- Lower half of a round battery pool vacuum: holds 2.4 kg of wet dirt and carries the wheels.
- Datum: pool floor z 0, centre axis, front at −y.
- Lid (radius 165) and filter (radius 157.3) sit at z 65; the lid, which has a 2 mm thick key at each side (±x), must fit one way only.
- A sealed pod, radius 60, fills the middle from z 11.5 up.
- Four wheel forks: 10 mm upright stems at (0, ±123) and (±131, 8), shoulders at z 49, clips at z 76. Each has a 4 mm peg 21 mm from its stem; front and rear swing 1 to 6°, the sides are fixed.
- Three latches, 54 wide, at 60°, 180° and 300° from the front, on 3 mm pins at radius 161.2, z 55; 27 N each.
- Rubber flaps cover two inlets at y ±81.
- Two drain valves, 42 across, 4 mm stems, at radius 96.
- Held by 2.9 mm screws: the flaps' clamp strips at (±30, ±94.2); a screen over each drain at z 18.5, screwed 24 mm to either side of the stem; and steering stops at (9.2, −144) and (−9.2, 144), which end the swing at 2, 4 or 6°.
- Two scrapers snap into the floor by 8 by 3 mm prongs at (±40, ±66).
- Chlorinated water, sun; 30,000 a year.

Sun and chlorine point to ASA, and one moulding can hold all these positions true to each other. Walls are 3.5 mm.

The middle is an open well, 126 mm wide at the floor, for the pod. Four arches with their roofs at z 49 take the forks. On each roof stands a post to z 76 with a 10.25 mm bore, so a stem has 27 mm of bearing. Arc slots let the front and rear pegs swing; the side pegs stand in plain holes.

Each inlet is a 90 by 18 mm throat that rises to z 36. Much of the settled dirt lies below its mouth, and the flap seats on top. The drain openings are 36 mm wide, crossed by spokes that carry the valve's stem.

A 4 mm tongue centres the lid, and two V notches in it accept the lid's keys. Turned by one latch, the lid rides on the tongue. Each latch sits in a gap of the rim between two lugs, whose eyes are drilled in line after moulding.

The part in FreeCAD (millimetres):

```python
"""Bowl."""

import math
import FreeCAD as App
import Part
from FreeCAD import Vector

WALL = 3.5  # bowl, lid and pod
SKIN = 2.5  # walls of the inlet throats and fork posts
DRAFT = math.tan(math.radians(1))
BOSS = 6.4
PILOT = 2.3
ENDS = (0, 180)  # front and rear
QUARTERS = (0, 90, 180, 270)
RIM_R, SEAM_Z = 165, 65
FLOOR_Z, FLOOR_R, BOWL_R, BILGE = 9, 146.5, 157.5, 20
BAND_Z = 58  # lower edge of the bowl's rim
TONGUE_R, TONGUE_H = 159.8, 4  # centres the lid
KEY_ANGLES, KEY_T, KEY_LEAD = (90, 270), 2, 2.5  # two ribs of the lid slide down V notches in the tongue; turned a latch further, the lid stands on it
WELL_R = (63, 61.6)  # bore for the pod, at the floor and at the top
ARCH_Z = 49  # roof of the wheel arches
ARCH_HALF, ARCH_BACK, ARCH_CORNER = (46, 32), (103, 104), (30, 22)  # at the floor and at the roof
INLET_Y, INLET_L, INLET_W, INLET_Z = 81, 90, 18, 36
CLAMP_X = 30
CLAMP_Y = 94.2
SCRAPER_Y = 66
PRONG_X = 40
PRONG_W = 8
PRONG_T = 3
DRAIN_R = 96
DRAIN_ANGLE = 52
DRAIN_D = 36
DRAIN_Z = 18.5
DRAIN_EAR = 24
DRAIN_STEM = 4
WHEEL_R, SIDE_X, SIDE_Y = 135, 131, -4  # front and rear wheel from the centre; the side wheels
TRAIL = 12  # axle from the stem: enough for the floor's grip to swing a fork against its stem's friction
POST_R = WHEEL_R - TRAIL
STEMS = [(0, -POST_R, 0), (0, POST_R, 180), (SIDE_X, SIDE_Y + TRAIL, 0), (-SIDE_X, SIDE_Y + TRAIL, 0)]  # front, rear, right, left: x, y and heading
BEARINGS = [App.Placement(Vector(x, y, 0), App.Rotation(Vector(0, 0, 1), heading)) for x, y, heading in STEMS]
REST = 1  # a trailing guide fork rests this far off straight, so that it never starts to lead from dead centre
SWING_C = 2
SWING_B = 6
STEM_D = 10
POST_Z = 76
PEG_D = 4
PEG_R = 21
SLOT_W = 4.3
STOP_BOSS = 7
STOP_H = 8.5
STOP_WALL = 3
STOP_X = PEG_R * math.sin(math.radians(SWING_C)) + PEG_D / 2 + STOP_WALL + STOP_BOSS / 2
STOP_Z = ARCH_Z + WALL + STOP_H
PLAY = 0.25  # water-lubricated plain bearings
LATCH_ANGLES = (60, 180, 300)
LATCH_HALF = 27
LUG_Y, LUG_Z = 164.5, 50
LATCH_BACK = 158.2
LATCH_Z = (51.5, 74, 84.5)  # foot, shoulder, top
HINGE_Y = 161.2
HINGE_Z = 55
HINGE_D = 3
HEEL_Y = 157.1  # the open latch rests on four ribs of the bowl

XZ = App.Rotation(Vector(1, 0, 0), 90)
YZ = App.Rotation(Vector(1, 1, 1), 120)


def outline(points, plane):
    """A closed wire through corners (x, y) or (x, y, radius) on a plane."""
    at, marks = [Vector(p[0], p[1], 0) for p in points], []
    for k, corner in enumerate(at):
        r = points[k][2] if len(points[k]) > 2 else 0
        if not r:
            marks.append([corner])
            continue
        a, b = (at[k - 1] - corner).normalize(), (at[(k + 1) % len(at)] - corner).normalize()
        half = a.getAngle(b) / 2
        marks.append([corner + a * (r / math.tan(half)), corner + (a + b).normalize() * (r / math.sin(half) - r), corner + b * (r / math.tan(half))])
    marks = [[plane.multVec(p) for p in mark] for mark in marks]
    edges = []
    for mark, after in zip(marks, marks[1:] + marks[:1]):
        if len(mark) > 1:
            edges.append(Part.Arc(*mark).toShape())
        edges.append(Part.LineSegment(mark[-1], after[0]).toShape())
    return Part.Wire(edges)


def level(z):
    return App.Placement(Vector(0, 0, z), App.Rotation())


def both_sides(points):
    """Corners on +x, followed by their mirror images."""
    return [*points, *[(-p[0], *p[1:]) for p in points[::-1]]]


def rectangle(x0, x1, y0, y1, r=0, grow=0):
    return [(x, y, r and r + grow) for x, y in ((x0 - grow, y0 - grow), (x1 + grow, y0 - grow), (x1 + grow, y1 + grow), (x0 - grow, y1 + grow))]


def drafted(*wires):
    """A ruled solid through outlines; its flat sides are true planes."""
    faces = []
    for face in Part.makeLoft(list(wires), True, True).Faces:
        if all(e.Length - (e.Vertexes[-1].Point - e.Vertexes[0].Point).Length < 1e-6 for e in face.Edges):
            corners = [v.Point for v in face.OuterWire.OrderedVertexes]
            face = Part.Face(Part.makePolygon(corners + corners[:1]))
        faces.append(face)
    return Part.Solid(Part.Shell(faces))


def turned(points, seam=0):
    """A solid of revolution about z from corners (r, z) or (r, z, radius), with its seam at an angle."""
    solid = Part.Face(outline(points, App.Placement(Vector(), XZ))).revolve(Vector(), Vector(0, 0, 1), 360)
    return solid.rotated(Vector(), Vector(0, 0, 1), seam)


def post(x, y, d, root, tip):
    """A drafted boss or core pin, d across at its tip."""
    return Part.makeCone(d / 2 + DRAFT * abs(tip - root), d / 2, abs(tip - root), Vector(x, y, root), Vector(0, 0, tip - root))


def pilot(x, y, d, mouth, floor):
    """A screw's pilot hole with half a degree of draft, d across 6 deep."""
    deep = abs(floor - mouth)
    way = Vector(0, 0, floor - mouth).normalize()
    return Part.makeCone(d / 2 + 0.07, d / 2 + 0.06 - 0.01 * deep, deep + 1, Vector(x, y, mouth) - way, way)


def pin(x, y, d, z0, z1):
    return Part.makeCylinder(d / 2, z1 - z0, Vector(x, y, z0))


def pin_across(y, z, d, x0, x1):
    return Part.makeCylinder(d / 2, abs(x1 - x0), Vector(x0, y, z), Vector(x1 - x0, 0, 0))


def block(x0, x1, y0, y1, root, tip, r=0):
    """A drafted rib or pocket, of the given size at its tip."""
    return drafted(outline(rectangle(x0, x1, y0, y1, r, DRAFT * abs(tip - root)), level(root)), outline(rectangle(x0, x1, y0, y1, r), level(tip)))


def slab(x0, x1, y0, y1, z0, z1):
    return Part.makeBox(x1 - x0, y1 - y0, z1 - z0, Vector(x0, y0, z0))


def along_x(points, x0, x1):
    return Part.Face(outline(points, App.Placement(Vector(x0, 0, 0), YZ))).extrude(Vector(x1 - x0, 0, 0))


def along_y(points, y0, y1):
    return Part.Face(outline(points, App.Placement(Vector(0, y0, 0), XZ))).extrude(Vector(0, y1 - y0, 0))


def around(shape, angles):
    return [shape.rotated(Vector(), Vector(0, 0, 1), a) for a in angles]


def place(x, y, heading=0):
    return App.Placement(Vector(x, y, 0), App.Rotation(Vector(0, 0, 1), heading))


def placed(shapes, places):
    """A copy of every shape at every place."""
    return [shape.transformed(p.toMatrix()) for p in places for shape in shapes]


def top_edges(shape):
    return max(shape.Faces, key=lambda f: f.CenterOfMass.z).Edges


def arch_plan(z, half, back, corner, grow):
    return outline(both_sides([(half + grow, -RIM_R - 15), (half + grow, grow - back, corner + grow)]), level(z))


def arch(grow, *above):
    """The front wheel arch, grown into the bowl and carried on through the outlines above."""
    low, high = zip(ARCH_HALF, ARCH_BACK, ARCH_CORNER)
    return drafted(arch_plan(FLOOR_Z - 1, *low, grow), arch_plan(ARCH_Z, *high, grow), *above)


def throat(grow, top):
    """The front inlet's passage, grown into the bowl."""
    return block(-INLET_L / 2 - grow, INLET_L / 2 + grow, -INLET_Y - INLET_W / 2 - grow, -INLET_Y + INLET_W / 2 + grow, FLOOR_Z - 1, top, 3 + grow)


def bowl_ring(inset, top, seam=0):
    """The bowl's body between well and side, set in from the outside."""
    flare = (BOWL_R - FLOOR_R) / (SEAM_Z - FLOOR_Z)
    z = FLOOR_Z + inset
    return turned([(WELL_R[0] + inset, z, 5 - inset), (FLOOR_R + inset * (flare - 1.02), z, BILGE - inset), (BOWL_R - 1.02 * inset + flare * (top - SEAM_Z), top), (WELL_R[1] + inset, top)], seam)


def limit_slot():
    """Arc slot for a guide fork's peg, about a stem at the origin; the peg meets its first end at REST."""
    lost = math.degrees((SLOT_W - PEG_D) / 2 / PEG_R)
    a, b = math.radians(-90 + REST + lost), math.radians(-90 + SWING_B + lost)
    mid, w = (a + b) / 2, SLOT_W / 2

    def spot(r, angle, ahead=0):
        return Vector(r * math.cos(angle) - ahead * math.sin(angle), r * math.sin(angle) + ahead * math.cos(angle), ARCH_Z - 1)

    arcs = [
        Part.Arc(spot(PEG_R + w, a), spot(PEG_R + w, mid), spot(PEG_R + w, b)),
        Part.Arc(spot(PEG_R + w, b), spot(PEG_R, b, w), spot(PEG_R - w, b)),
        Part.Arc(spot(PEG_R - w, b), spot(PEG_R - w, mid), spot(PEG_R - w, a)),
        Part.Arc(spot(PEG_R - w, a), spot(PEG_R, a, -w), spot(PEG_R + w, a)),
    ]
    return Part.Face(Part.Wire([arc.toShape() for arc in arcs])).extrude(Vector(0, 0, WALL + 2))


def drain_places():
    return [place(0, 0, DRAIN_ANGLE + a) * place(0, -DRAIN_R) for a in ENDS]


drilled = True

inside = FLOOR_Z + WALL
top = (ARCH_HALF[1], ARCH_BACK[1], ARCH_CORNER[1])
bowl = bowl_ring(0, SEAM_Z)
rim = turned([(BOWL_R - 2, SEAM_Z), (BOWL_R - 2, SEAM_Z - WALL), (RIM_R - 3.2, SEAM_Z - WALL), (RIM_R - 3, BAND_Z), (RIM_R - 0.7, BAND_Z, 1), (RIM_R - 0.4, SEAM_Z),
              (TONGUE_R + 1.2, SEAM_Z), (TONGUE_R + 0.5, SEAM_Z + TONGUE_H), (TONGUE_R - 0.8, SEAM_Z + TONGUE_H), (TONGUE_R - 1, SEAM_Z)], 90)  # rim and tongue, the seam in a latch's gap
bowl = bowl.fuse(rim).removeSplitter()
half, crest = KEY_T / 2 + 0.15, SEAM_Z + TONGUE_H
notch = both_sides([(half, SEAM_Z), (half + 0.05, SEAM_Z + 1), (half + KEY_LEAD, crest), (half + KEY_LEAD, crest + 1)])
bowl = bowl.cut(around(along_y(notch, -TONGUE_R - 2, -TONGUE_R + 2), KEY_ANGLES))
pocket = drafted(arch_plan(ARCH_Z + WALL - 0.1, *top, 0.1), arch_plan(SEAM_Z + 3, *top, 0.4))
island = arch(WALL, arch_plan(SEAM_Z + 2, *top, WALL - 0.3)).cut(pocket)  # its wall rises to seat the filter
cavity = bowl_ring(WALL, SEAM_Z + 1, 12.7)  # the seam runs inside an island's wall
bowl = bowl.cut(cavity.cut(around(island, QUARTERS) + around(throat(SKIN, INLET_Z), ENDS)))
hollow = arch(0)
hollow = hollow.makeFillet(4, [e for e in top_edges(hollow) if e.CenterOfMass.y > -RIM_R])
bowl = bowl.cut(around(hollow, QUARTERS))
bowl = bowl.cut(around(throat(0, INLET_Z + 1), ENDS))

# fork bearings
gussets = along_y(both_sides([(20, ARCH_Z + 1), (20, ARCH_Z + WALL + 1), (STEM_D / 2, POST_Z - 6)]), -2, 2).common(block(-18, 18, -0.7, 0.7, ARCH_Z + 1, POST_Z))
bowl = bowl.fuse(placed([post(0, 0, STEM_D + 2 * SKIN, ARCH_Z + 1, POST_Z), gussets], BEARINGS)).removeSplitter()
bowl = bowl.cut(placed([pin(0, 0, STEM_D + PLAY, ARCH_Z - 1, POST_Z + 1)], BEARINGS))

# a slot for each guide fork's peg, and a boss for its stop
half = STOP_BOSS / 2 - 0.1
stop = block(STOP_X - half, STOP_X + half, -PEG_R - half, -PEG_R + half, ARCH_Z + 1, STOP_Z, 1)
bowl = bowl.fuse(placed([stop], BEARINGS[:2])).removeSplitter()
bowl = bowl.cut(placed([limit_slot(), pilot(STOP_X, -PEG_R, PILOT, STOP_Z, ARCH_Z + 2)], BEARINGS[:2]))

# the side forks' pegs are fixed
bowl = bowl.cut(placed([pin(0, -PEG_R, PEG_D + 0.2, ARCH_Z - 1, ARCH_Z + WALL + 1)], BEARINGS[2:]))

# bosses of the flap clamps, cored from below; their seams face the inlets
clamps = [place(0, 0, a) * place(x, -CLAMP_Y, 90) for a in ENDS for x in (-CLAMP_X, CLAMP_X)]
bowl = bowl.fuse(placed([post(0, 0, BOSS + 0.6, inside - 1, INLET_Z)], clamps)).removeSplitter()
bowl = bowl.cut(placed([pilot(0, 0, PILOT, INLET_Z, INLET_Z - 10), post(0, 0, 3.2, FLOOR_Z - 1, INLET_Z - 12)], clamps))

prongs = [place(x, y) for x in (-PRONG_X, PRONG_X) for y in (-SCRAPER_Y, SCRAPER_Y)]
bowl = bowl.cut(placed([slab(-PRONG_W / 2 - 0.1, PRONG_W / 2 + 0.1, -PRONG_T / 2 - 0.1, PRONG_T / 2 + 0.1, FLOOR_Z - 1, inside + 1)], prongs))

r = DRAIN_D / 2
collar = turned([(r + 0.6, inside - 1), (r + 3.2, inside - 1), (r + 3, DRAIN_Z), (r + 0.8, DRAIN_Z)])
ears = around(post(-DRAIN_EAR, 0, BOSS, inside - 1, DRAIN_Z), ENDS)
bowl = bowl.fuse(placed([collar, *ears], drain_places())).removeSplitter()
openings = pin(0, 0, DRAIN_D, FLOOR_Z - 1, inside + 1).cut([pin(0, 0, DRAIN_STEM + 6, 0, DRAIN_Z), *around(slab(-r, r, -1.5, 1.5, 0, DRAIN_Z), (0, 90))])
pilots = [pilot(x, 0, PILOT, DRAIN_Z, FLOOR_Z + 1.6) for x in (-DRAIN_EAR, DRAIN_EAR)]
bowl = bowl.cut(placed([*openings.Solids, pin(0, 0, DRAIN_STEM, FLOOR_Z - 1, inside + 1), *pilots], drain_places()))

# a gap in the rim and two lugs for each latch
latches = [place(0, 0, a) for a in LATCH_ANGLES]
gap = LATCH_HALF + 0.5
bowl = bowl.cut(placed([slab(-gap - 1, gap + 1, -RIM_R - 5, -LATCH_BACK + 0.5, LATCH_Z[0], SEAM_Z + TONGUE_H + 1)], latches))
cheek = [(-HINGE_Y + 10.4, LUG_Z), (-LUG_Y, LUG_Z, 1.2), (-LUG_Y - 0.2, SEAM_Z), (-HINGE_Y + 7.5, SEAM_Z)]
lug = along_x(cheek, gap - 1, gap + 5).common(block(gap + 0.1, gap + WALL, -RIM_R - 5, -FLOOR_R, SEAM_Z + 0.5, LUG_Z - 0.5))
ribs = [block(x - 1, x + 1, -HEEL_Y, -HEEL_Y + 4, SEAM_Z - 2.5, LATCH_Z[0] - 2) for x in range(-9, 10, 6)]
bowl = bowl.fuse(placed([lug, lug.mirror(Vector(), Vector(1, 0, 0)), *ribs], latches)).removeSplitter()
if drilled:
    bowl = bowl.cut(placed([pin_across(-HINGE_Y, HINGE_Z, HINGE_D, s * (gap - 1), s * (gap + 5)) for s in (1, -1)], latches))

result = bowl.removeSplitter()
Part.show(result)
```
